A lift carriage runs round a square mast on rollers. At front and back, top and bottom, this part ties its two side plates together: 480 a year, all alike.

Heights are from the carriage's middle, widths from the mast's axis.
- The side plates are 10 mm thick, centred at 59 mm. Each has a shoulder at 148 mm and above it an edge, 54 mm from the axis toward this part, with M6 threads at 155 and 168 mm.
- A roller, 44 mm across and 70 mm wide, turns in this part's plane at height 130 mm.
- Two 15 mm pins for side rollers pass at 72 mm left and right, height 187 mm. The right one must adjust 2 mm each way. The pins end 63.5 mm from the axis, and their screws' washers must bear on this part.
- A stop block takes two M8 screws, 60 mm apart at height 192 mm. It is pushed toward the carriage's middle with 1.8 kN, 25 mm ahead of this part's mid-plane.
- Casing ribs stand at 108 mm.

All the interfaces lie in one plane, so the part is a flat plate: S235, 10 mm, laser cut, then drilled and tapped. With 10 mm its outer face lies at 64 mm, half a millimetre beyond the pins' ends, so the washers clamp the plate and not the pin.

Its lower edge is an arch that clears the roller by 3 mm above and at each side. The feet stand on the shoulders at 148 mm, so the stop block's push goes into the side plates by contact and the M6 screws only keep the bar from tipping.

That push acts 25 mm off the plate's middle: 1,800 x 25 = 45 N m. On the 140 mm neck it gives about 19 MPa.

The ends reach 94 mm from the axis, to surround the pins. The left pin has a round 15.2 mm hole. The right one has a slot, and an M5 grub screw from the edge sets it.

CAD program (CadQuery, mm):

```python
"""Cross bar. Stands on both carriage sides and arches over a main roller. The left axle sits in a hole, the right one in a slot with a grub screw."""

import cadquery as cq

CLEAR = {3: 3.4, 4: 4.5, 5: 5.5, 6: 6.6, 8: 9, 10: 11, 12: 13.5, 16: 17.5}
BASE_TOP = 270
DECK_T = 4
DECK_TOP = BASE_TOP + DECK_T
COLUMN_TOP = 2490
MAST = 100
FOOT_T = 12
HEAD_T = 10
BUFFER_H = 40
FOOT_TOP, HEAD_LOW = DECK_TOP + FOOT_T, COLUMN_TOP - HEAD_T
STROKE = 1500
OVERRUN = 105
ROLLER_D = 44
ROLLER_W = 70
MAIN_ROLLERS = 130
SIDE_ROLLERS = 187
CARRIAGE_INSIDE = 108
CARRIAGE_T = 10
CARRIAGE_BODY = 148
TONGUE_END, TONGUE_SCREWS, ROLLER_ROOM = 175, (155, 168), 3
CROSS_BAR_W, CROSS_BAR_NECK = 188, 140
AXLE_HOLE = 15.2
ADJUST = 2
STRIKER_T = 20
STRIKER_SCREW_X = 30
ROLLER_AT = (MAST + ROLLER_D) / 2
CARRIAGE_X = CARRIAGE_INSIDE / 2 + CARRIAGE_T
CARRIAGE_HALF = (HEAD_LOW - FOOT_TOP - 2 * BUFFER_H - STROKE - 2 * OVERRUN) / 2
STRIKER_Z = CARRIAGE_HALF - STRIKER_T / 2
SIDES = (-1, 1)


def mirrored(half):
    """A closed outline from its right half."""
    return [*half, *[(-x, y) for x, y in reversed(half)]]


FORK = ROLLER_W / 2 + ROLLER_ROOM
MAIN_ROLLER_ROOM, SIDE_ROLLER_ROOM = MAIN_ROLLERS + ROLLER_D / 2 + ROLLER_ROOM, SIDE_ROLLERS - ROLLER_D / 2 - ROLLER_ROOM

neck, wing = CROSS_BAR_NECK / 2, CROSS_BAR_W / 2
bar = (
    cq.Workplane("XZ")
    .polyline(mirrored([(FORK, MAIN_ROLLER_ROOM), (FORK, CARRIAGE_BODY), (neck, CARRIAGE_BODY), (neck, SIDE_ROLLER_ROOM), (wing, TONGUE_END), (wing, CARRIAGE_HALF)]))
    .close()
    .pushPoints([(-ROLLER_AT, SIDE_ROLLERS)])
    .circle(AXLE_HOLE / 2)
    .pushPoints([(ROLLER_AT, SIDE_ROLLERS)])
    .slot2D(2 * ADJUST + AXLE_HOLE, AXLE_HOLE)
    .pushPoints([(s * STRIKER_SCREW_X, STRIKER_Z) for s in SIDES])
    .circle(8 / 2)
    .pushPoints([(s * (CARRIAGE_X - CARRIAGE_T / 2), z) for s in SIDES for z in TONGUE_SCREWS])
    .circle(CLEAR[6] / 2)
    .extrude(CARRIAGE_T / 2, both=True)
)
grub_hole = cq.Workplane("YZ", origin=(wing, 0, SIDE_ROLLERS)).circle(5 / 2).extrude(-(wing - ROLLER_AT))

result = bar.cut(grub_hole)
```
